A tow tractor's battery bay needs a cover that one person lifts off by hand, without tools, to reach the plug and the cells. It spans an opening from x = 218 to 530 and 330 mm to either side of the centre plane, in a steel rim whose top is 923 mm above the floor. Four catches, 24 mm across, meet its underside at a height of 952.9 mm; they stand at x = 160 and 490, 343 mm either side. Four stiffening bars are bonded beneath it, with their tops at 944.9 mm, up to 220 mm from the centre plane. Another cover ends at x = 98 in front. It is used indoors, near battery acid, and 250 are made a year.

At 250 a year a large shallow cover suits vacuum forming: one cheap tool, and ABS stands up to dilute acid. The wall is 3.4 mm, the sides have 5° of draft, and the top edge is rounded by 16 mm so that the sheet doesn't thin too much there.

The lid's edge runs from x = 107 to 553 and 377 mm to either side, which leaves 9 mm to the cover in front. Its flat underside at 953 mm meets the catches. A dish of 280 x 540 mm sinks the middle by 8 mm, which brings the underside down to the stiffening bars and also stiffens the sheet.

The lower edge is trimmed 2 mm above the rim, so the catches carry the lid and not its edge. A notch in each side, 116 mm wide at that edge and 17 mm high, lets fingers under. A router also cuts a smaller notch behind it.

CAD program (CadQuery, mm):

```python
"""Battery lid. Lifts by a finger notch in either side off four magnetic catches, for the battery plug and the cells."""

import cadquery as cq

HALF = 395
BAY_TOP = 908
RIM_T = 15
RIM_TOP = BAY_TOP + RIM_T
LID_WALL = 3.4
LID_GAP = 30
LID = [(106, 378, 25), (554, 378, 45)]
LID_TOP, LID_EDGE = RIM_TOP + LID_GAP + LID_WALL, 16
LID_DISH = [(160, 270, 40), (440, 270, 40)]
LID_NOTCHES = [(290, 410, 19), (470, 522, 8)]
DISH_DEEP = 8


def outline(half, inset=0.0):
    """A rounded rectangle from its two corners on one side of the first axis, with their radii."""
    (x0, y, r0), (x1, _, r1) = half
    return (
        cq.Sketch()
        .push([((x0 + x1) / 2, 0)])
        .rect(x1 - x0 - 2 * inset, 2 * (y - inset))
        .reset()
        .vertices("<X")
        .fillet(r0 - inset)
        .reset()
        .vertices(">X")
        .fillet(r1 - inset)
    )


def notch(x0, x1, rise):
    low, high = RIM_TOP, RIM_TOP + rise
    return (
        cq.Sketch()
        .polygon([(x0, low), (x1, low), (x1 - rise, high), (x0 + rise, high), (x0, low)])
        .vertices(">Y")
        .fillet(8)
    )


def lid_body(inset):
    top = LID_TOP - inset
    body = (
        cq.Workplane("XY", origin=(0, 0, RIM_TOP - 10))
        .placeSketch(outline(LID, inset))
        .extrude(top - RIM_TOP + 10, taper=5)
        .faces(">Z")
        .edges()
        .fillet(LID_EDGE - inset)
    )
    dish = (
        cq.Workplane("XY")
        .placeSketch(
            *(
                outline(LID_DISH, g - 0.27 * inset).moved(cq.Location(cq.Vector(0, 0, top + dz)))
                for dz, g in ((-DISH_DEEP, 14), (4, -7))
            )
        )
        .loft(ruled=True)
    )
    body = body.cut(dish)
    for z, radius in ((top, 20 - inset), (top - DISH_DEEP, 16 + inset)):
        around = cq.selectors.BoxSelector((150, -280, z - 0.01), (450, 280, z + 0.01))
        body = body.edges(around).fillet(radius)
    return body


outer, inner = lid_body(0), lid_body(LID_WALL)
below = cq.Workplane("XY", origin=(330, 0, RIM_TOP + 2)).box(600, 1000, 50, centered=(True, True, False))
below = below.translate((0, 0, -50))
notches = cq.Workplane("XZ").placeSketch(*(notch(*n) for n in LID_NOTCHES)).extrude(HALF, both=True)

result = outer.cut(inner).cut(below).cut(notches)
```
